Please design the cover for the tail and flanks of a ward robot's base, 500 a year. Datum: floor, centreline, column foot; forward is plus.

- Skirt below: rim at 48 mm height, outline 350 wide, from +230 to a rounded point at -220. A tongue 2.6 mm high stands 2.85 mm inside it.
- Front cover: the seam runs from 133 mm off centre at the nose's rim, past 134 at +70, to 96 at +2, then in to 56 and round behind the column on a 56 mm radius. The cover's edge there is 1.3 mm thick. Its 5.7 mm peg points down at -52, ending at 164 mm.
- Column: two legs, 65 to 95 mm off centre, 37 deep, leaning 10 degrees forward, ending near 187 mm height.
- Skirt towers for 3.5 mm screws from below: (±148, +40) at 136 mm height, (±112, -72) at 139. A collar on each stands 2 mm higher.
- Wheels inside: 125 mm high, out to 151 mm off centre, from +71 to +197.

It must come off backward with the column standing. It gets knocks of 35 N and daily disinfectant.

A double-curved cover with bosses and lap joints in one piece, 500 times a year, means injection moulding. I choose PC-ABS for its toughness, with 2.5 mm walls; its resistance to the disinfectant is to be tested.

The shell is open toward the nose. Behind the column's legs it has only the rear part of their sockets, so nothing hooks round them when it goes backward. It can't go straight back, though: its front ends would run into the wheels and the towers at +40. With the front cover off, lift it 4 mm, clear of the skirt's tongue, then 88 mm more while it goes 25 mm back. Its rim is then at 140 mm, above the wheels and those towers' collars at 138, and it goes on backward.

Along most of the seam a ledge reaches 4 mm under the front cover. It is set in by 1.45 mm from the outside, so the cover's 1.3 mm edge lies over it nearly flush. A tab under the deck has a 6 mm hole for the peg, which ties the two together behind the column.

Four 7 mm bosses come down to the towers. Their pilot holes run up to the wall, which cores them out and avoids thick spots that would sink. At the nose the seam's edge leans 3.5 degrees, so the mould's halves can shut on it.

CAD program (CadQuery, mm):

```python
"""Base shell. The tail and both flanks. It is open toward the nose, and comes off backward past the column."""

import math
from itertools import accumulate
import cadquery as cq


def sin(degrees):
    return math.sin(math.radians(degrees))


def cos(degrees):
    return math.cos(math.radians(degrees))


def both(*spots):
    """Each spot on the left and on the right."""
    return [(side * x, *rest) for x, *rest in spots for side in (-1, 1)]


SIDES = (-1, 1)
WALL = 2.5
DRAFT = 1.5
BOSS_DRAFT = 0.75
CORNER = WALL / 2
SHUT_OFF = 3.5
TONGUE = (1.45, 2.5)
BOSS_D = 7
PILOT_D = 2.8
BASE_RIM = 48
BASE_PLAN = [(0, 230), (70, 228), (126, 222), (158, 208), (171, 179), (175, 115), (175, 45), (169, -15), (151, -73), (120, -133), (80, -184), (42, -211), (0, -220)]
BASE_FLANK = [(BASE_RIM, 0), (100, 3), (150, 11), (200, 24)]  # height, set in by
BASE_RIDGE = [(247, 46, 22), (228, 88, 62), (200, 119, 91), (160, 144, 116), (105, 166, 139), (50, 179, 152), (0, 183, 153), (-70, 178, 146), (-150, 168, 136), (-245, 151, 119)]  # y, height in the middle and at the flank
BASE_CREASE = 14
BASE_SEAM = [(141, 240, SHUT_OFF), (137, 150, SHUT_OFF), (134, 70, BOSS_DRAFT), (124, 22, BOSS_DRAFT), (96, 2, BOSS_DRAFT)]  # x and y at the deck's height, and the lean of its edges
COVER_TAIL, COVER_GAP, COVER_LAP = (56, -6), 0.3, 4  # the front cover's seam goes on round the deck's floor: radius, y
COVER_PEG, COVER_PEG_D, COVER_TAB = (0, -52, 166.3), 6, (16, 20)  # a peg under the deck finds a tab of the shell
RIM_RIDGE = [(215, 113, 104), (190, 132, 123), (160, 150, 141), (105, 172, 164), (65, 184, 177), (40, 192, 188), (18, 198, 196), (-6, 198, 196), (-24, 192, 190), (-42, 181, 177), (-72, 164, 158)]  # the raised rim that runs forward from the column's legs
RIM_W, RIM_Y, RIM_R, RIM_EDGE, RIM_DRAFT = 210, (-66, 196), (14, 42), 4.5, 3
DECK_RIDGE = [(215, 101, 98), (160, 138, 135), (105, 160, 158), (55, 169, 168), (0, 170, 170), (-110, 170, 170)]
DECK_W, DECK_Y, DECK_R, DECK_Z = 114, (-62, 159), (55, 23), 171
COVER_TOWERS, SHELL_TOWERS = both((92, 186, 95), (112, 40, 143)), both((148, 40, 136), (112, -72, 139))  # x, y, height at which they meet the skirt
TOWERS = COVER_TOWERS + SHELL_TOWERS
TOWER_PILOT = 23
COWL_D = 67
COLUMN_HALF = (95, 100)
COLUMN_T = 20
ARCH_W = 131


def paired(half):
    """A closed outline from its right half."""
    return half + [(-x, y) for x, y in half[-2:0:-1]]


def run(points):
    return [0, *accumulate(math.dist(a[:2], b[:2]) for a, b in zip(points, points[1:]))]


def smooth(points, closed=False):
    """A spline through points. A closed one is the base's plan, which runs level through its nose."""
    if not closed:
        return cq.Edge.makeSpline([cq.Vector(*p) for p in points], parameters=run(points))
    plan = paired(BASE_PLAN)
    return cq.Edge.makeSpline(
        [cq.Vector(*p) for p in points + points[:1]],
        tangents=[cq.Vector(1, 0, 0)] * 2,
        parameters=run(plan + plan[:1]),
        scale=False,
    )


def moved(points, by, closed=False):
    """The points of a smooth curve, moved to its right."""
    curve = smooth(points, closed)
    ways = [curve.tangentAt(t, mode="parameter") for t in run(points)]
    return [(x + by * way.y, y - by * way.x) for (x, y), way in zip(points, ways)]


def plan_loft(flank, inset):
    """The base's plan, lofted through a flank."""
    wires = []
    for z, lean in flank:
        plan = moved(paired(BASE_PLAN), lean + inset, True)
        wires.append(cq.Wire.assembleEdges([smooth([(x, y, z) for x, y in plan], True)]))
    return cq.Solid.makeLoft(wires)


def roof(ridge, half, inset, floor):
    """All between a floor and a ridge line that falls toward x = -half and half."""
    wires = []
    for x in (-half, 0, half):
        top = [cq.Vector(x, y, z) for y, z in moved([(row[0], row[2 if x else 1]) for row in ridge], -inset)]
        low = [top[-1], cq.Vector(x, top[-1].y, floor), cq.Vector(x, top[0].y, floor), top[0]]
        lines = [cq.Edge.makeLine(a, b) for a, b in zip(low, low[1:])]
        wires.append(cq.Wire.assembleEdges([cq.Edge.makeSpline(top, parameters=run_of(ridge)), *lines]))
    return cq.Solid.makeLoft(wires)


def run_of(ridge):
    """The run of a ridge line along its middle."""
    return run([row[:2] for row in ridge])


def merged(shape):
    """The one solid of a shape, with its split faces merged."""
    return shape.clean().Solids()[0]


def widest(body, way=1):
    """The largest face that looks up, or down."""
    return max((face for face in body.Faces() if way * face.normalAt().z > 0.5), key=lambda face: face.Area())


def outline(wide, high, radius, x, y, z):
    """A rounded rectangle; two radii are those of its -y and its +y corners."""
    a, b, edges = wide / 2, high / 2, []
    for k, (sx, sy) in enumerate(((1, 1), (-1, 1), (-1, -1), (1, -1))):
        r = radius[sy > 0] if isinstance(radius, tuple) else radius
        center = cq.Vector(x + sx * (a - r), y + sy * (b - r), z)
        edges.append(cq.Edge.makeCircle(r, center, cq.Vector(0, 0, 1), 90 * k, 90 * k + 90))
    return cq.Wire.assembleEdges(
        [edge for p, q in zip(edges, edges[1:] + edges[:1]) for edge in (p, cq.Edge.makeLine(p.endPoint(), q.startPoint()))]
    )


def slab(wide, high, radius, z0, z1, draft=DRAFT, at=(0, 0), inset=0.0):
    """A rounded rectangle at z0 that narrows toward z1 by its draft."""
    less = lambda by: tuple(r - by for r in radius) if isinstance(radius, tuple) else radius - by
    ends = [(z0, inset), (z1, inset + abs(z1 - z0) * sin(draft) / cos(draft))]
    wires = [outline(wide - 2 * by, high - 2 * by, less(by), *at, z) for z, by in ends]
    return cq.Solid.makeLoft(wires, True) if draft else cq.Solid.extrudeLinear(wires[0], [], cq.Vector(0, 0, z1 - z0))


def peg(spot, d, z0, z1, draft=0.0):
    """A round of diameter d at z0 that widens toward z1 by its draft."""
    start, way, long = cq.Vector(*spot[:2], z0), cq.Vector(0, 0, 1 if z1 > z0 else -1), abs(z1 - z0)
    if draft:
        return cq.Solid.makeCone(d / 2, d / 2 + long * sin(draft), long, start, way)
    return cq.Solid.makeCylinder(d / 2, long, start, way)


def pilot(spot, d, mouth, floor):
    """A cored hole for a thread-forming screw; it narrows toward its floor."""
    return peg(spot, d, mouth, floor, -0.6)


def block(x0, x1, y0, y1, z0, z1):
    return cq.Solid.makeBox(abs(x1 - x0), abs(y1 - y0), abs(z1 - z0), cq.Vector(min(x0, x1), min(y0, y1), min(z0, z1)))


def base_dome(inset):
    return merged(plan_loft(BASE_FLANK, inset).intersect(roof(BASE_RIDGE, 185, inset, 0)))


def creased(body, inset):
    return body.fillet(BASE_CREASE - inset, widest(body).outerWire().Edges())


def deck_well(inset):
    """All above the deck, with a round corner at its floor."""
    well = slab(DECK_W, DECK_Y[1] - DECK_Y[0], DECK_R, 120, 215, -RIM_DRAFT, (0, sum(DECK_Y) / 2), -inset)
    well = merged(well.cut(roof(DECK_RIDGE, 75, inset, 80)))
    return well.fillet(CORNER + inset, widest(well, -1).outerWire().Edges())


def raised_rim(inset):
    rim = slab(RIM_W, RIM_Y[1] - RIM_Y[0], RIM_R, 110, 210, RIM_DRAFT, (0, sum(RIM_Y) / 2), inset)
    rim = rim.intersect(roof(RIM_RIDGE, 110, inset, 90)).clean()
    return merged(rim.cut(slab(DECK_W - 1, 80, 4, 100, 215, -RIM_DRAFT, (0, -46), -inset)))


def base_body(inset=0.0):
    """The dome with the raised rim on it, and the deck sunk into both. All their edges are round but the crease."""
    rim = raised_rim(inset)
    body = merged(base_dome(inset).fuse(rim.fillet(RIM_EDGE - inset, widest(rim).Edges())))
    body = body.fillet(CORNER, widest(body).innerWires()[0].Edges())
    body = merged(body.cut(deck_well(inset)))
    front = cq.Vector(0, DECK_Y[0], DECK_Z)
    brink = min(widest(body).innerWires()[0].Edges(), key=lambda edge: (edge.positionAt(0.5) - front).Length)
    return body.fillet(CORNER + WALL - inset, [brink])


def hollowed(body, room):
    """A cup from its outer body and its room, both standing on one plane."""
    floors = [min(shape.Faces(), key=lambda face: face.Center().z) for shape in (body, room)]
    walls = [face for shape, floor in zip((body, room), floors) for face in shape.Faces() if not face.isSame(floor)]
    rim = cq.Face.makeFromWires(floors[0].outerWire(), [floors[1].outerWire()])
    return cq.Solid.makeSolid(cq.Shell.makeShell([*walls, rim])).fix()


def cover_plan(by):
    """All within the front cover's seam, moved outward; it widens toward the top."""
    wires, (radius, middle) = [], COVER_TAIL
    for z in (BASE_RIM - 8, 215):
        outs = [by + (z - DECK_Z) * sin(lean) for *_, lean in BASE_SEAM]
        seam = [cq.Vector(*moved([row[:2] for row in BASE_SEAM], -out)[k], z) for k, out in enumerate(outs)]
        r = radius + outs[-1]
        knee, tail = cq.Vector(r, seam[-1].y, z), cq.Vector(r, middle, z)
        half = [cq.Edge.makeSpline(seam, parameters=run(BASE_SEAM)), cq.Edge.makeLine(seam[-1], knee), cq.Edge.makeLine(knee, tail)]
        other = [edge.mirror("YZ") for edge in half]
        arc = cq.Edge.makeThreePointArc(tail, cq.Vector(0, middle - r, z), cq.Vector(-r, middle, z))
        nose = cq.Edge.makeLine(cq.Vector(-seam[0].x, seam[0].y, z), seam[0])
        wires.append(cq.Wire.assembleEdges([*half, arc, *other[::-1], nose]))
    return cq.Solid.makeLoft(wires, True)


def cover_tab(top, play=0.0):
    return slab(*COVER_TAB, 4, COVER_PEG[2] - WALL - play, top, 0, (0, COVER_PEG[1] - 3), -play)


def base_wall():
    """Shell and cover in one, with their bosses and the sockets that hold the column's feet."""
    leg_x, leg_w = (ARCH_W / 2 + COLUMN_HALF[0]) / 2, COLUMN_HALF[0] - ARCH_W / 2
    bosses = [peg(spot, BOSS_D, spot[2], 190, BOSS_DRAFT) for spot in TOWERS]
    room = creased(base_body(WALL), WALL).cut(*bosses, peg((0, 0), 40, DECK_Z - 4, DECK_Z, 20), cover_tab(DECK_Z)).clean()
    outside = merged(base_body().fuse(peg((0, 0), COWL_D, DECK_Z, DECK_Z - 3, 10)))  # level seat for a cowl on the front cover's deck
    sockets = [slab(leg_w + 1.6, 2 * COLUMN_T - 0.4, 2, 176, 210, -1, (side * leg_x, 1.5)) for side in SIDES]
    pilots = [pilot(spot, PILOT_D, spot[2] - 1, spot[2] + TOWER_PILOT) for spot in TOWERS]
    return hollowed(creased(outside, 0), room).cut(*sockets, *pilots).clean()


def base_ledge(inset, play=0.0):
    """What lies under the cover's lap; there is none across the raised rim."""
    across = [block(side * (COVER_TAIL[0] - 10), side * (RIM_W / 2 + 3 - play), COVER_TAIL[1] + play, 60, 100, 220) for side in SIDES]
    ledge = merged(base_dome(inset).cut(deck_well(inset)).clean().cut(*across))
    return creased(ledge, inset).cut(cover_plan(-COVER_LAP - play)).clean()


drilled = True

opening = cover_plan(COVER_GAP).cut(base_ledge(TONGUE[0]), cover_tab(COVER_PEG[2], 0.1)).clean()
if drilled:
    opening = opening.fuse(peg(COVER_PEG, COVER_PEG_D, 160, DECK_Z)).clean()

result = cq.Workplane(obj=base_wall()).cut(cq.Workplane(obj=opening))
```
